- Takes up the end play of a ball bearing in a torque limiter, so that the pulley it carries does not rock.
- Sits on a 72.02 mm journal, between a DIN 471 circlip 72 × 2.5 and the flat end of a bearing ring, 72 mm bore and 84.8 mm outside with 0.5 mm chamfer.
- The space left between those two faces differs from unit to unit, from about 0.3 to 0.7 mm; 0.5 mm is typical.
- Carries up to 10.4 kN of steady thrust, without settling.
- The fitter chooses it at assembly, and it must pass over the journal by hand.
- One fitted per unit, 400 units a year.

The space varies, so one thickness cannot serve. I use a flat ring in a graded set from 0.3 to 0.7 mm, with 0.5 mm as the middle size. The fitter takes the thickest that still lets the circlip into its groove.

Hardened spring strip comes flat and close in thickness, and needs no grinding. A laser cuts every grade from the same outline, with no punch to pay for.

The 72.3 mm bore drops over the journal with 0.14 mm to spare all round. The 78 mm outside stays well within the bearing ring's flat face. Allowing for the circlip's opening, the thrust makes about 10,400 / 650 mm² = 16 MPa, which hardened strip carries without settling.

The model, in build123d:

```python
"""Shim. Behind the circlip; picked from a graded set, so that the ball rows have no end play."""

from build123d import *

SHIM_D, SHIM_BORE, SHIM_T = 78, 72.3, 0.5

with BuildPart() as shim:
    with BuildSketch():
        Circle(SHIM_D / 2)
        Circle(SHIM_BORE / 2, mode=Mode.SUBTRACT)
    extrude(amount=SHIM_T)

result = shim.part
```
